The anticlockwise propeller (seen from above) for a 65 g flying toy car. It breaks more than anything else, so owners replace it themselves with a small screwdriver, and they must not confuse it with the clockwise one, which has two marks.

Measure down from the shaft's end. The shaft has a straight knurl 1.9 across and 2.8 long, and an M1.2 thread in its end, 2.7 deep. The upper bush's face is at 3.4; leave 0.4 of float above it. The pod's lid reaches 3.5 within a radius of 10, the body about 3.5 beyond a radius of 30. The next rotor's axis is 75 away and carries the same size.

Each must lift 17 g at 11,400 rpm on about 1.3 mN m, and about 29 g at 14,900. It hits walls and fingers. 200,000 a year, plus spares.

Walls and fingers decide the material: PP blades bend where a stiffer plastic would snap. It is moulded in a polished cavity.

With axes 75 mm apart I take a diameter of 69 mm, which leaves 6 mm between tips. Low speed and small size need broad blades: two, with a chord of 11 mm at radius 8, tapering outward. They are pitched at 21 degrees there and about 15 near the tip, because the outer blade moves faster. The middle is 1.0 mm thick. The edges stay over 0.5 mm, blunt for fingers and thick enough for the mould to fill. Lift is to be tested.

The hub's bore is 0.04 mm under the knurl, which carries the torque. The shaft's end stops on the socket's floor, so the hub always ends 3.0 mm down and leaves the 0.4 mm of float. One M1.2 x 3 screw through the 0.9 mm floor holds it on, its head sunk in the hub.

One pip under each blade's root marks it as anticlockwise.

The part in FreeCAD (millimetres):

```python
"""Propeller A. Turns anticlockwise, seen from above. z runs up from the ground under the wheels; the shaft's end lies at z = 39.9."""

import FreeCAD as App
import Part
from FreeCAD import Vector

SHAFT_TOP = 39.9
TIP_D = 1.9
KNURL_FIT = 0.04
LEAD_IN = 0.3
PROP_TOP = 42.0
HUB_D = 4.8
HUB_Z = 36.9
PROP_SEAT = 40.8
BLADE = [(0, (4.0, 41.0), (-9.0, 40.4)), (4, (3.7, 41.5), (-9.0, 37.9)), (8, (3.5, 41.6), (-9.0, 36.7)), (12, (3.3, 41.6), (-8.6, 37.0)),
         (16, (3.1, 41.6), (-8.2, 37.5)), (20, (2.9, 41.6), (-7.8, 38.0)), (24, (2.7, 41.6), (-7.4, 38.4)), (28, (2.5, 41.6), (-7.0, 38.8)),
         (32, (2.3, 41.6), (-6.6, 39.2)), (36, (2.1, 41.6), (-6.2, 39.5))]
BLADE_PLAN = [(0.5, 2.3), (6, 2.9), (34.7, 1.2), (33.6, -5.3), (7.2, -8.0), (2.4, -3.2), (0.5, -2.3)]
BLADE_T, BLADE_EDGE, CAMBER = 1.0, 0.45, 0.07  # blunt edges, so that the mould fills
PROP_SCREW = 1.2
PROP_SCREW_HEAD = 2.4
PIP_D, PIP_PITCH, PIP_R = 0.9, 1.4, 4.2  # the hand's mark under each blade's root: one pip anticlockwise, two clockwise


def bezier(*poles):
    curve = Part.BezierCurve()
    curve.setPoles(list(poles))
    return curve.toShape()


def blended(points, blends):
    """A closed wire whose corners are blended over the given shares of the edge before and the edge after."""
    ring, edges = [Vector(*p) for p in points], []
    ends = [(p + (ring[k - 1] - p) * a, p + (ring[(k + 1) % len(ring)] - p) * b) for k, (p, (a, b)) in enumerate(zip(ring, blends))]
    for p, (start, end), (following, _) in zip(ring, ends, ends[1:] + ends[:1]):
        if (end - start).Length > 1e-6:
            edges.append(bezier(start, p, end))
        if (following - end).Length > 1e-6:
            edges.append(Part.makeLine(end, following))
    return Part.Wire(edges)


def pin(x, y, d, z0, z1):
    return Part.makeCylinder(d / 2, abs(z1 - z0), Vector(x, y, min(z0, z1)))


def mouth(x, y, d, z, way):
    """The lead-in of a seat of diameter d that opens at height z, upward (1) or downward (-1)."""
    return Part.makeCone(d / 2 - 0.1, d / 2 + LEAD_IN + 0.05, LEAD_IN + 0.15, Vector(x, y, z - way * (LEAD_IN + 0.1)), Vector(0, 0, way))


def pips(count):
    """The places of a hand's mark, along a line."""
    return [(k - (count - 1) / 2) * PIP_PITCH for k in range(count)]


def blade_line(lead, trail):
    """Control points of a blade section's cambered middle line."""
    a, b = Vector(0, *lead), Vector(0, *trail)
    square = Vector(0, b.z - a.z, a.y - b.y)
    return a, (a + b) * 0.5 + square * (2 * CAMBER), b


def propeller_body(marks):
    """Turns anticlockwise, seen from above. It is pushed on the shaft's knurl until the shaft's end meets the socket's floor."""
    sections = []
    for r, lead, trail in BLADE:
        a, b, c = [p + Vector(r, 0, 0) for p in blade_line(lead, trail)]
        edge, belly = Vector(0, 0, BLADE_EDGE / 2), Vector(0, 0, BLADE_T - BLADE_EDGE / 2)
        sections.append(Part.Wire([bezier(a + edge, b + belly, c + edge), Part.makeLine(c + edge, c - edge),
                                   bezier(c - edge, b - belly, a - edge), Part.makeLine(a - edge, a + edge)]))
    corners = [(0, 0), (0.5, 0.1), (0.03, 0.25), (0.4, 0.07), (0.02, 0.08), (0.25, 0.6), (0, 0)]
    plan = Part.Face(blended([(*p, 30) for p in BLADE_PLAN], corners)).extrude(Vector(0, 0, 20))
    blade = Part.makeLoft(sections, True, False, False, 8).common(plan)

    hub = Part.makeCone(HUB_D / 2, HUB_D / 2 + 0.06, 4.1, Vector(0, 0, HUB_Z))
    crown = Part.makeCone(HUB_D / 2 + 0.06, HUB_D / 2 - 0.2, PROP_TOP - HUB_Z - 4.1, Vector(0, 0, HUB_Z + 4.1))
    propeller = hub.fuse(crown)
    side = [blade] + [pin(PIP_R + x, 0.8, PIP_D, PROP_TOP - 1.6, PROP_TOP - 0.8) for x in pips(marks)]
    for angle in (0, 180):
        for shape in side:
            propeller = propeller.fuse(shape.rotated(Vector(0, 0, 0), Vector(0, 0, 1), angle))
    propeller = propeller.removeSplitter()

    for tool in (pin(0, 0, TIP_D - KNURL_FIT, HUB_Z, SHAFT_TOP),
                 mouth(0, 0, TIP_D, HUB_Z, -1),
                 pin(0, 0, PROP_SCREW + 0.1, HUB_Z - 1, PROP_TOP + 1),
                 pin(0, 0, PROP_SCREW_HEAD + 0.4, PROP_SEAT, PROP_TOP + 1)):
        propeller = propeller.cut(tool)
    return propeller.removeSplitter()


result = propeller_body(1)
Part.show(result)
```
